- This tube runs through the hollow motor shaft of an exoskeleton's joint drive. It carries the output's rotation back to an encoder and guides the leg's cables.
- All heights z are along the joint axis, outward from one datum.
- Output arm: a 10 mm bore through a 3 mm web, z 89 to 92; above it is an open well. The tube must turn with the arm and stay put along the axis.
- Plain bush, 10 mm bore, z 12 to 20, inside the motor shaft. The shaft turns at up to 4,200 rpm round the tube; its bore is 11 mm elsewhere.
- Encoder ring, 10 mm bore, z 5 to 11.5, held by an M2 set screw at z 6.75.
- Felt seal, 9.5 mm bore, z 87 to 89.
- Cables: a bunch 7.2 mm across.
- Load: only friction of bush and seal.
- 240 a year.

Bush and cables leave little choice: 10 mm outside, 7.2 mm of cable inside. An 8 mm bore gives the cables 0.8 mm of play and leaves a wall of about 1 mm, enough for a tube that carries only friction.

It is turned from drawn 6061 tube, so the bore comes with the stock. The long part is 9.96 mm, which runs in the bush and lets the encoder ring slip on. From z 89 to 92 it grows to 10.03 mm and presses into the arm's web. An 11.6 mm head, 1 mm thick, stops it at z 92, so the encoder end always comes out at z 5.

The larger diameters are at the outer end, so the tube slips through the arm's bore until its last 3 mm press in; seal and bush sit on the thinner part. The bush runs on bare aluminium at up to 4,200 rpm, though under hardly any load, so its wear is to be tested.

CAD program (CadQuery, mm):

```python
"""Cable tube."""

import cadquery as cq

FIT = 0.04
PRESS = 0.03
LEAD_IN = 0.4
GEAR_OUT = 89
READER_IN = 5
TUBE_D = 10
TUBE_BORE = 8
TUBE_OUT = 92
COLLAR_D = 11.6
COLLAR_END = TUBE_OUT + 1
COLLAR_LEAD_IN = 0.3

slide_r = (TUBE_D - FIT) / 2
press_r = (TUBE_D + PRESS) / 2
collar_r = COLLAR_D / 2
bore_r = TUBE_BORE / 2

# The half section (r, z), with a lead-in chamfer on each outer corner
half_section = [
    (slide_r - LEAD_IN, READER_IN),
    (slide_r, READER_IN + LEAD_IN),
    (slide_r, GEAR_OUT),
    (press_r, GEAR_OUT + press_r - slide_r),
    (press_r, TUBE_OUT),
    (collar_r - COLLAR_LEAD_IN, TUBE_OUT),
    (collar_r, TUBE_OUT + COLLAR_LEAD_IN),
    (collar_r, COLLAR_END - COLLAR_LEAD_IN),
    (collar_r - COLLAR_LEAD_IN, COLLAR_END),
    (bore_r + LEAD_IN, COLLAR_END),
    (bore_r, COLLAR_END - LEAD_IN),
    (bore_r, READER_IN + LEAD_IN),
    (bore_r + LEAD_IN, READER_IN),
]

result = (
    cq.Workplane("XZ")
    .polyline(half_section)
    .close()
    .revolve(360, (0, 0, 0), (0, 1, 0))
)
```
